Design the suction connection of a small booster pump. It joins the installer's pipe to a pressed casing of 2 mm 316 sheet, and carries the seal that parts suction from discharge.

The datum is the casing's flat front face, square to the shaft axis.
- Pipe end: Rp 1 (ISO 7/1), on the axis, with at least 18.5 mm of thread. Its mouth is 21 mm ahead of the datum.
- Casing: a central hole of 37.2 mm.
- Seal: an O-ring of 36.5 mm bore and 5 mm cord, squeezed between the back of the sheet and a plate 6 mm behind the datum. It needs support from inside, and the part must not touch the plate.
- A clamp flange with a 44.4 mm hole is passed over the part after it is fixed.
- Pressure: 16 bar, which pushes a closed pipe outward with 1.6 x π/4 x 33.25² = 1.4 kN.
- Clean water up to 80 °C.
- Quantity: 20,000 a year.

This is a round part with a pipe thread at one end and a seal seat at the other, so I turn it from 316 tube. The same steel as the casing lets it be welded on and stands up to the water.

The body is 41 mm across, which leaves 1.7 mm all round in the clamp flange's hole. Its shoulder sits on the casing face and sets the mouth 21 mm ahead.

The thread is 19 mm deep. Behind it the bore opens to 34 mm, so the threading tool can run out. The wall there is 3.5 mm, and 16 bar stresses it to 1.6 x 34 / (2 x 3.5) = 8 MPa.

A spigot 37 mm across goes 5 mm through the casing hole. It centres the socket for welding, and its inner end holds the O-ring, which stretches by 0.5 mm to grip it. The middle of the cord lies 4 mm behind the face, so the spigot reaches past it and still stops 1 mm short of the plate.

The part in CadQuery (millimetres):

```python
"""Inlet socket."""

import cadquery as cq

LENGTH = 305
SLEEVE_T = 2
SLEEVE_FACE_Y = 284
PORT = dict(outside=41, thread=33.25, pitch=2.309, depth=19, core=30.3, relief=34, spigot=37, reach=SLEEVE_T + 3)  # Rp 1, ISO 7/1


def socket_bore(port, length):
    """(radius, z) from the mouth at z = 0: lead-in, thread, relief."""
    r, relief = port["thread"] / 2, port["relief"] / 2
    return [(r + 0.3, 0), (r, -0.3), (r, -port["depth"]), (relief, -port["depth"]), (relief, -length)]


port = PORT
length = LENGTH - SLEEVE_FACE_Y

r, spigot, end = port["outside"] / 2, port["spigot"] / 2, length + port["reach"]
socket = (
    cq.Workplane("XZ")
    .polyline([*socket_bore(port, end), (spigot, -end), (spigot, -length), (r, -length), (r, -0.3), (r - 0.3, 0)])
    .close()
    .revolve(360, (0, 0), (0, 1))
)

result = socket
```
